- Lets air into a spirit measure while it empties, and shuts when it refills. Six per machine, 120 a year.
- Heights are from the top of its seat, a flat ring with a 2.6 mm bore. Air and pin share that bore.
- Below: a flat disc rises 14 mm with the measure's stem, from −25.3 to −11.3 mm. The valve must begin to open after 7 mm of that.
- Above: a 5 mm bore ends at 14.2 mm in a shallow drilled cone, which is 14.8 mm high at 3 mm diameter. Air enters this bore by a 2 mm hole in its side, centred at 1.3 mm.
- Seal: an O-ring, 1.5 mm bore and 1.5 mm cord, squeezed to 1.35 mm on the seat. It must lift off with the valve.
- Closing spring: 4.4 mm outside, 3.7 mm inside, between the valve and the end of the bore; 1.3 N shut, 2.9 N open.
- In contact with spirits.

The valve is a pin that the disc pushes from below, with a head above the seat. Its foot stands at −18.3 mm, so the disc meets it after exactly 7 mm and lifts it for the last 7 mm.

The pin is 1.6 mm thick. In the 2.6 mm bore that leaves a ring of 3.3 mm² for air. The O-ring sits between the 4.4 mm head and a 2.2 mm bead 1.35 mm below it. Without the bead the ring could stay stuck on the seat when the pin rises. The bead's lower side is a cone, so the O-ring can be pulled over it, and the bead still passes the bore with 0.2 mm a side.

Above the 0.8 mm thick head, a 3 mm spigot centres the spring. It ends at 7.5 mm, so it meets the drilled cone after 7.3 mm of lift. The disc stops 0.3 mm earlier and never jams the valve.

Stainless bar, turned and passivated, suits spirits and so thin a pin.

CAD program (CadQuery, mm):

```python
"""Air valve. Heights are from the underside of its head, which stands 1.35 above the top of the seat when shut."""

import cadquery as cq

TRIGGER_Z = 201
HUB_H = 13
SLEEVE_Z = TRIGGER_Z + HUB_H
SLEEVE_H = 30
STROKE = 14
VENT_OPENS = 7
CHAMBER_Z = 243
CHAMBER_H = 49
SKIRT_H = SLEEVE_Z + SLEEVE_H + STROKE - CHAMBER_Z
FLOOR_T = 6
GASKET_T = 1
GASKET_SQUEEZE = 0.2
LID_Z = CHAMBER_Z + CHAMBER_H + GASKET_T - GASKET_SQUEEZE
RECESS_H = 4
GLAND = 1.35
STEM_SEAT = CHAMBER_Z + SKIRT_H + FLOOR_T - TRIGGER_Z
DISC_TOP = STEM_SEAT + 10
AIR_VALVE_D = 5
AIR_VALVE_TOP = 20.7
DRILL_POINT = 0.3
VENT_SEAT_L = 2.5
VENT_RIM = 0.8
VENT_PIN_D = 1.6
VENT_HEAD_D = 4.4
VENT_SPIGOT_D = 3
VENT_LIFT = STROKE - VENT_OPENS + 0.3
VENT_BEAD_D, VENT_BEAD_LAND, VENT_BEAD_CONE = 2.2, 0.3, 0.8  # a bead under the O-ring takes it along when the valve lifts
VENT_HEAD_Z = RECESS_H + VENT_SEAT_L + GLAND


def half_section(*points):
    """The (radius, height) outline of a round piece."""
    return cq.Workplane("XZ").polyline(points).close()


def air_valve_profile():
    """From the pin's foot, over the bead and the head that hold the O-ring between them, to the spigot in the spring."""
    foot = TRIGGER_Z + DISC_TOP + VENT_OPENS - LID_Z - VENT_HEAD_Z
    top = AIR_VALVE_TOP + DRILL_POINT * (AIR_VALVE_D - VENT_SPIGOT_D) - VENT_LIFT - VENT_HEAD_Z
    land = -GLAND - VENT_BEAD_LAND
    bead = [(VENT_PIN_D / 2, land - VENT_BEAD_CONE), (VENT_BEAD_D / 2, land), (VENT_BEAD_D / 2, -GLAND), (VENT_PIN_D / 2, -GLAND)]
    return [(VENT_PIN_D / 2 - 0.3, foot), (VENT_PIN_D / 2, foot + 0.5), *bead, (VENT_PIN_D / 2, 0), (VENT_HEAD_D / 2, 0),
            (VENT_HEAD_D / 2, VENT_RIM), (VENT_SPIGOT_D / 2, VENT_RIM), (VENT_SPIGOT_D / 2, top)]


profile = air_valve_profile()
valve = half_section((0, profile[0][1]), *profile, (0, profile[-1][1])).revolve(360, (0, 0), (0, 1))

result = valve
```
